In a ball robot, a sprung bridge with two idler wheels presses on the top of the shell. This part guides that bridge and closes the battery tray below. Heights in mm from the ball's centre.
- Tray: 35 x 45.8 outside, top at 0.1, with a spine 1.7 wide across its middle, between the cells.
- Two posts stand 24.2 either side of the middle, with necks 4.4 across.
- The circuit board lies at 1.5 to 2.7, screwed to the posts, with a 9.2 hole in the middle.
- Spring: 7.3 inside, 8.4 outside, foot at 4.5, force 1.8 N.
- Bridge: underside at 12.2, with a hole of 5.8, 6 long, that has flats 4.8 apart. It may sink by 1 and must not turn or come off.
- A fall of 0.75 m on the ball's top drives the bridge down hard.
- The drive should stay visible.
- 50,000 a year.

Lid and guide become one piece, because the guide must pass the board's hole from below anyway. The 1.3 mm plate fits between tray and board; two lugs slip over the posts' necks, so the board's screws keep it down and it needs none of its own.

The mast steps inward as it rises:
- a foot of 8.6 mm passes the board and seats the spring;
- a 7 mm shank centres the spring and ends in a step at 11.2, which stops the bridge after 1 mm;
- a 5.6 mm guide with flats 4.6 mm apart keeps the bridge from turning, and takes a screw and washer on top.

The mast is cored out from below to avoid sinks and voids. A 1.2 mm web is left in the core, standing on the tray's spine, so a fall goes from the step straight into the tray and not into the cells.

Clear polycarbonate, injection moulded, is tough enough for that and keeps the view open.

The part in CadQuery (millimetres):

```python
"""Cell cover. A lid on the cells' tray, with the mast that guides the bridge and the step that stops it."""

import math
import cadquery as cq

FRAME, FRAME_DRAFT = 1.2, 0.5  # thickness of the web in the mast's core; draft in degrees
SCREW_D = 2.2
SCREW_L = 6.5
PILOT_D = 1.85
TRAY_X = 17.5
TRAY_Y = 22.9
TRAY_TOP = 0.1
POST_Y = 24.2
POST_NECK_D = 4.4
LUG_W = 6.8
BOARD_Z = 1.5
SPRING_Z, BRIDGE_Z, BRIDGE_TRAVEL, MAST_TOP = 4.5, 12.2, 1, 19.4
MAST_FOOT_D, MAST_STEP_D, MAST_D, MAST_FLATS, MAST_CORE_D = 8.6, 7, 5.6, 4.6, 4.4


def tan(degrees):
    return math.tan(math.radians(degrees))


def turned(points):
    """The solid of a profile (radius, height) turned about z."""
    return cq.Workplane("XZ").polyline(points).close().revolve(360, (0, 0), (0, 1))


def flatted(d, flats, z):
    """A circle with two flats, which face along y."""
    x, y = math.sqrt(d**2 - flats**2) / 2, flats / 2
    return (
        cq.Workplane("XY", origin=(0, 0, z))
        .moveTo(-x, -y)
        .lineTo(x, -y)
        .threePointArc((d / 2, 0), (x, y))
        .lineTo(-x, y)
        .threePointArc((-d / 2, 0), (-x, -y))
        .close()
    )


def pilot_hole(depth=SCREW_L):
    """For a thread-forming screw, down from z = 0."""
    taper = depth / 2 * tan(FRAME_DRAFT + 0.1)
    return turned([(0, -depth), (PILOT_D / 2 - taper, -depth), (PILOT_D / 2 + taper, -0.3), (SCREW_D / 2, 0), (0, 0)])


def mast_core():
    """Cores the mast out from below, on either side of a web that stands on the tray's spine."""
    top = BRIDGE_Z - BRIDGE_TRAVEL - 1.5
    low, high = FRAME / 2, FRAME / 2 + (top - TRAY_TOP) * tan(FRAME_DRAFT)
    web = (
        cq.Workplane("YZ")
        .polyline([(-low, TRAY_TOP), (low, TRAY_TOP), (high, top), (-high, top)])
        .close()
        .extrude(MAST_FOOT_D / 2, both=True)
    )
    return turned([
        (0, TRAY_TOP),
        (MAST_FOOT_D / 2 - 1.4, TRAY_TOP),
        (MAST_FOOT_D / 2 - 1.6, SPRING_Z - 1.8),
        (MAST_CORE_D / 2, SPRING_Z - 1),
        (MAST_CORE_D / 2 - 0.2, top),
        (0, top),
    ]).cut(web)


top, step = BOARD_Z - 0.1, BRIDGE_Z - BRIDGE_TRAVEL
tray = cq.Workplane("XY", origin=(0, 0, TRAY_TOP))

lugs = tray.slot2D(2 * POST_Y + LUG_W, LUG_W, 90).extrude(top - TRAY_TOP)
necks = tray.pushPoints([(0, -POST_Y), (0, POST_Y)]).circle(POST_NECK_D / 2 + 0.1).extrude(top - TRAY_TOP)
plate = (
    tray.rect(2 * TRAY_X, 2 * TRAY_Y - 0.4)
    .extrude(top - TRAY_TOP)
    .edges("|Z")
    .fillet(2)
    .union(lugs)
    .cut(necks)
)

foot = turned([
    (0, top),
    (MAST_FOOT_D / 2, top),
    (MAST_FOOT_D / 2 - 0.1, SPRING_Z),
    (MAST_STEP_D / 2 + 0.07, SPRING_Z),
    (MAST_STEP_D / 2, step),
    (0, step),
])
mast = (
    flatted(MAST_D, MAST_FLATS, step)
    .extrude(MAST_TOP - step, taper=FRAME_DRAFT)
    .faces(">Z")
    .edges()
    .chamfer(0.3)
)

result = (
    plate.union(foot)
    .union(mast)
    .cut(mast_core())
    .cut(pilot_hole(SCREW_L + 0.3).translate((0, 0, MAST_TOP)))
)
```
